Inside a running humanoid's head, one part has to hold the depth camera and both halves of the shell. Take the top of the neck post as height 0, with x forward and the middle plane as y = 0.

- Neck post: top from x = -30 to 10, 20 mm wide, M4 threads at x = -20 and 0.
- Camera: 90 mm wide, 25 mm high and 25 mm deep, looking forward. Its back is at x = 70 and its centre at height 22. It has two M3 threads in its back, 45 mm apart and 8 mm deep.
- Shell halves close from left and right. Their screw posts end at y = ±14, with M3 screws at x = -30 and 22, height 4.

Camera and shells weigh about 0.3 kg and see 3 g, so 9 N. The camera must keep its aim through every footfall. Twenty a year.

Aim matters more than strength here, so deck and camera plate are one piece, milled from a 6061 block. A bolted angle would add a joint that can shift.

The deck is 8 mm thick and 28 mm wide, so its edges lie exactly where the shell's posts end. An M3 thread in that edge keeps 2.5 mm of metal above and below. At the front the deck widens to 58 mm to reach behind the camera's two screws.

There a 5 mm upstand rises to height 32. The M3 × 8 screws pass it from behind and enter the camera by 3 mm. The deck stops at x = 70, flush with the upstand, so nothing lies under the lenses. The part is short enough to tumble, which breaks its edges before it is anodised.

The model, in FreeCAD:

```python
"""Camera bracket. Here z counts from the robot's hip pitch axes: the top of the neck post, the brief's height 0, is z = 876."""

import math
import FreeCAD as App
import Part
from FreeCAD import Vector

X, Y, Z = Vector(1, 0, 0), Vector(0, 1, 0), Vector(0, 0, 1)

LEFT, RIGHT = 1, -1
PITCH = {3: 0.5}
CLEARANCE = {3: 3.4, 4: 4.5}
CAMERA_HOLES = [(0, -22.5), (0, 22.5)]
HEAD_DECK = (876, 884)
# Screws: diameter, length, grip
HEAD_DECK_SCREWS = (4, 16, 8)
HEAD_DECK_PLAN, HEAD_UPSTAND = [(70, 29, 0), (56, 29, 3), (48, 14, 7), (-40, 14, 5)], (65, 70, 29, 908)
EYE_Z = 898
HEAD_CAMERA_SCREWS = (3, 8, 5)
HEAD_SCREWS = (3, 8, 3)


def rounded(corners, z):
    """A face at height z from corners (x, y, radius)."""
    points, edges, ends, crowns = [Vector(x, y, z) for x, y, _ in corners], [], [], []
    for k, (point, (_, _, radius)) in enumerate(zip(points, corners)):
        back = (points[k - 1] - point).normalize()
        on = (points[(k + 1) % len(points)] - point).normalize()
        half = back.getAngle(on) / 2
        ends.append((point + back * (radius / math.tan(half)), point + on * (radius / math.tan(half))))
        crowns.append(point + (back + on).normalize() * (radius / math.sin(half) - radius))
    for k, (start, end) in enumerate(ends):
        if corners[k][2]:
            edges.append(Part.Arc(start, crowns[k], end).toShape())
        edges.append(Part.LineSegment(end, ends[(k + 1) % len(ends)][0]).toShape())
    return Part.Face(Part.Wire(edges))


def both_sides(corners, z):
    """A plan from the corners of its left half."""
    return rounded(corners + [(x, -y, r) for x, y, r in reversed(corners)], z)


back, front, half, top = HEAD_UPSTAND
deck = both_sides(HEAD_DECK_PLAN, HEAD_DECK[0]).extrude(Z * (HEAD_DECK[1] - HEAD_DECK[0]))
upstand = Part.makeBox(front - back, 2 * half, top - HEAD_DECK[1], Vector(back, -half, HEAD_DECK[1]))
bracket = deck.fuse(upstand).removeSplitter()

holes = []

# Clearance holes
d, length, grip = HEAD_DECK_SCREWS
for x in (-20, 0):
    holes.append(Part.makeCylinder(CLEARANCE[d] / 2, grip, Vector(x, 0, HEAD_DECK[0]), Z))

d, length, grip = HEAD_CAMERA_SCREWS
for x, y in CAMERA_HOLES:
    holes.append(Part.makeCylinder(CLEARANCE[d] / 2, grip, Vector(front, y, EYE_Z - x), -X))

# Tapped holes
d, length, grip = HEAD_SCREWS
depth = math.ceil(length - grip + 3.5 * PITCH[d])
for side in (LEFT, RIGHT):
    for x in (-30, 22):
        holes.append(Part.makeCylinder(d / 2, depth, Vector(x, side * 14, sum(HEAD_DECK) / 2), Y * -side))

result = bracket.cut(holes).removeSplitter()
Part.show(result)
```
